- Backs a regulator's diaphragm from below, joins it to the spring plate above, and opens a bleed when outlet pressure is too high.
- Datum: this part's underside, which hangs 3 mm above its stops when the valve is shut.
- Valve stem: round tip of 4 mm diameter on the axis, reaching 1.4 mm above the datum. It seals here with about 30 to 150 N; when the diaphragm lifts up to 1 mm, air must pass upward.
- Diaphragm: 16 mm bore, hub clamped to 1.2 mm between 3 and 4.2 mm above the datum, with a 1 mm bead below it out to 10.2 mm radius.
- Spring plate: 1.5 mm thick, 16.2 mm hole. The spring on it has a 19 mm bore.
- Stops: a 12 mm boss and six radial ribs about 2.3 mm wide, struck with up to 1,300 N.
- Outlet air with oil mist, 5 to 50 °C. 60,000 a year.

The bleed needs a smooth, slightly yielding seat, and the joint needs a plastic that can be hot-staked. Moulded POM gives both without a separate fastener.

A 45° cone, 4.4 mm wide at the underside, centres the stem's round tip and seals on a line. It leads to a 2 mm hole, which is small and makes the bleed slow.

The disc is 3 mm thick and 29 mm across, so it backs the hub and lands on the boss and all six ribs; 1,300 N over about 200 mm² of ribs and boss is 6 to 7 MPa. A groove 1 mm deep takes the diaphragm's bead.

The collar, 16 mm outside with a 1.5 mm wall, passes through diaphragm and plate. Its end is staked into a head 18.4 mm across and 1.5 mm high. That overlaps the plate's hole by 1.1 mm all round and still clears the spring by 0.3 mm. Bled air leaves through the collar.

The model, in build123d:

```python
"""Relief seat. The lower diaphragm plate; its collar is staked over the spring plate, and a groove takes the diaphragm's inner bead."""

from build123d import *

HUB_GAP = 1.2
PLATE_D = 30
PLATE_T = 1.5
DISC_T = 3
STUD_D = 16
STUD_WALL = 1.5
HUB_BEAD_R = 10.5
BEAD_H = 1
STAKE_D, STAKE_H, RELIEF_HOLE, RELIEF_CONE = 18.4, 1.5, 2, 2.2
ON = (Align.CENTER, Align.CENTER, Align.MIN)
CUT = Mode.SUBTRACT


def turned(*points):
    """An outline of (radius, height) revolved about z; a third number rounds that corner."""
    with BuildPart() as part:
        with BuildSketch(Plane.XZ) as outline:
            Polygon(*[p[:2] for p in points], align=None)
            for r, z, radius in (p for p in points if len(p) == 3):
                fillet(outline.vertices().sort_by_distance((r, z, 0))[0], radius)
        revolve(axis=Axis.Z)
    return part.part


def ring(bore, outside, height):
    with BuildPart() as part:
        Cylinder(outside / 2, height, align=ON)
        Cylinder(bore / 2, height, align=ON, mode=CUT)
    return part.part


staked = True

outer, inner, grip = STUD_D / 2, STUD_D / 2 - STUD_WALL, DISC_T + HUB_GAP + PLATE_T
head_r = STAKE_D / 2 if staked else outer
head_h = STAKE_H * ((STAKE_D / 2) ** 2 - inner**2) / (head_r**2 - inner**2)
with BuildPart() as seat:
    add(turned((RELIEF_CONE, 0), (PLATE_D / 2 - 0.5, 0), (PLATE_D / 2 - 0.6, DISC_T, 0.8), (HUB_BEAD_R, DISC_T),
               (HUB_BEAD_R - 0.1, DISC_T - BEAD_H), (outer, DISC_T - BEAD_H), (outer, grip), (inner, grip), (inner - 0.1, DISC_T),
               (RELIEF_HOLE / 2, DISC_T), (RELIEF_HOLE / 2, RELIEF_CONE - RELIEF_HOLE / 2)))
    with Locations((0, 0, grip)):
        add(ring(2 * inner, 2 * head_r, head_h))

result = seat.part
```
